A servo's gear turns on a hardened steel pin, and the pin's upper end needs a support that a plastic cover can hold.

- Pin: Ø2.00, slid in from below when the cover goes on; its end, chamfered 0.2, stands 2.9 mm above the gear's end face.
- Cover: glass-filled nylon, with a moulded hole Ø4.97 and 2.75 deep, of which the first 0.2 is a lead-in. The roof would allow a piece up to 3.3 long.
- The gear's end face runs just below, with 0.15 of end float against this part.
- Side load from the pin: 335 N at stall, for seconds.
- Greased; the cover may reach 60 °C.
- 50,000 a year.

The load has to be spread before it reaches the nylon, so the part is a knurled brass sleeve turned from C360 bar, which machines quickly.

Length is what settles it. At 3 mm, with about 2.35 mm of full contact in the hole, the plastic sees 335 / (5 × 2.35) = 29 MPa. A sleeve 1 mm shorter, in a hole as much shallower, would put 50 MPa on it. The pin has 2.35 mm of full contact too, so the pressure there is 335 / (2 × 2.35) = 71 MPa.

The outside is Ø5.00, a press of 0.03 in the hole. The bore is 2.005, so the pin slides in by hand with hardly any play. Chamfers of 0.2 lead the sleeve into the cover, and one at the lower end of the bore leads in the pin.

The model, in CadQuery:

```python
"""Long bush, drawn upside down: z = 0 is its upper end, at the floor of the cover's hole. Its knurl is drawn plain."""

import cadquery as cq

BUSH_D = 5
LONG_BUSH_L = 3
BUSH_BORE = 2.005
SMALL_CHAMFER = 0.2

length = LONG_BUSH_L

bore, outer, edge = BUSH_BORE / 2, BUSH_D / 2, SMALL_CHAMFER
bush = (
    cq.Workplane("XZ")
    .polyline([
        (bore, 0),
        (outer - edge, 0),
        (outer, edge),
        (outer, length - edge),
        (outer - edge, length),
        (bore + edge, length),
        (bore, length - edge),
    ])
    .close()
    .revolve(360, (0, 0, 0), (0, 1, 0))
)

result = bush
```
